- Plain bearing for the most heavily loaded intermediate shaft of a servo, one at each end.
- Shaft: hardened and ground, Ø3.48 mm, with a 0.2 mm fillet at the foot of a Ø4.8 collar. The collar takes end thrust on the bush's face. From the collar the journal is 3.2 mm long, with a 0.3 mm chamfer at its end; the shaft has 0.15 mm of end play.
- Housings: aluminium, reamed Ø5.0. One seat is open and 3.2 mm deep, the other blind and 3.3 mm deep. The bush must end flush with the housing on the collar's side.
- Load: up to 650 N radial at a rare stall, under a quarter of that in lasting use.
- Speed: up to 200 rpm, in grease.
- Needed: 6,000 a year.

Slow turning under high pressure, in grease, suits phosphor bronze on a hardened journal. The bore is 3.5 mm, for 0.02 mm of play. The bush is 3.2 mm long, so it fills the open seat and sits flush in the blind one. Less the lead at its mouth, the chamfer on the shaft's end and the end play, 2.55 mm of bore carries the load: 650 N / (3.5 × 2.55 mm) = 73 MPa, at stall only.

It is turned and reamed from bar. The outside is 5.025 mm, for a press fit in the aluminium. Pressing closes the bore, so the bush goes in on a sizing mandrel.

The two ends differ. The end that enters the seat has a 0.3 mm chamfer outside. The other has a 0.2 mm lead in the bore, which clears the shaft's fillet and lets the collar run flat on the face.

The part in CadQuery (millimetres):

```python
"""Third bush."""

import cadquery as cq

LEAD_IN = 0.3
THIRD_BUSH = (3.5, 5, 3.2)  # bore, d, length
BUSH_PRESS = 0.025  # pressed flush into reamed seats on a sizing mandrel, which keeps the bore
JOURNAL_R = 0.2

bore, d, length = THIRD_BUSH

result = (
    cq.Workplane("XY")
    .circle((d + BUSH_PRESS) / 2)
    .extrude(length)
    .faces("<Z")
    .edges()
    .chamfer(LEAD_IN)
    .faces(">Z")
    .workplane()
    .hole(bore)
    .faces(">Z")
    .edges(cq.selectors.RadiusNthSelector(0))
    .chamfer(JOURNAL_R)
)
```
